A safety clutch on a motor shaft has a steel ring, 2 mm thick, that slips when a brake pin stops it. I need the rubbing part that goes on each side of that ring, two per clutch.

Measured from the shaft's axis and its shoulder:
- The shoulder reaches radius 27 mm.
- The shaft beyond it is 41.7 mm across with two flats, 40.4 mm apart. The part must turn with the shaft, so that slip happens only against the steel ring.
- The steel ring covers radius 21 to 27 mm.
- Between the shoulder and the clamping ring there are 5.0 mm. The steel ring, the 1.7 mm spring and its thinnest shim leave at most 0.6 mm for each of your parts.

The spring presses with 245 N and loses 70 N per millimetre of wear. Slip torque should be about 2.3 N m. It runs dry, seldom and briefly. 9,000 a year.

Steel on steel would gall when it slips dry. Phosphor bronze against the steel ring doesn't, and I count on friction of about 0.2. With rubbing faces from radius 21 to 26.5 mm, the mean is 23.75 mm and two faces give 245 × 0.2 × 2 × 0.02375 = 2.3 N m.

The pressure is low: 245 N on about 820 mm² is 0.3 MPa. Wear of 0.17 mm in all would cost the spring 12 N, or 5% of the torque.

The washer is laser cut from 0.5 mm sheet, inside the 0.6 mm allowed. Its 42 mm bore has two flats 40.6 mm apart, 0.1 mm clear of the shaft's on each side. They slide on easily and keep the washer turning with the shaft. Both faces are plain, so either side may face the ring.

The model, in OpenSCAD:

```openscad
// Large friction washer.

$fn = 192;

// pin brake
brake_bore = 21;
brake_r = 27;

lining_t = 0.5;
lining_flat = 0.8;

module bore() {
    intersection() {
        circle(brake_bore);
        square([2 * (brake_bore - lining_flat + 0.1), 2 * brake_r], center = true);
    }
}

linear_extrude(lining_t)
    difference() {
        circle(brake_r - 0.5);
        bore();
    }
```
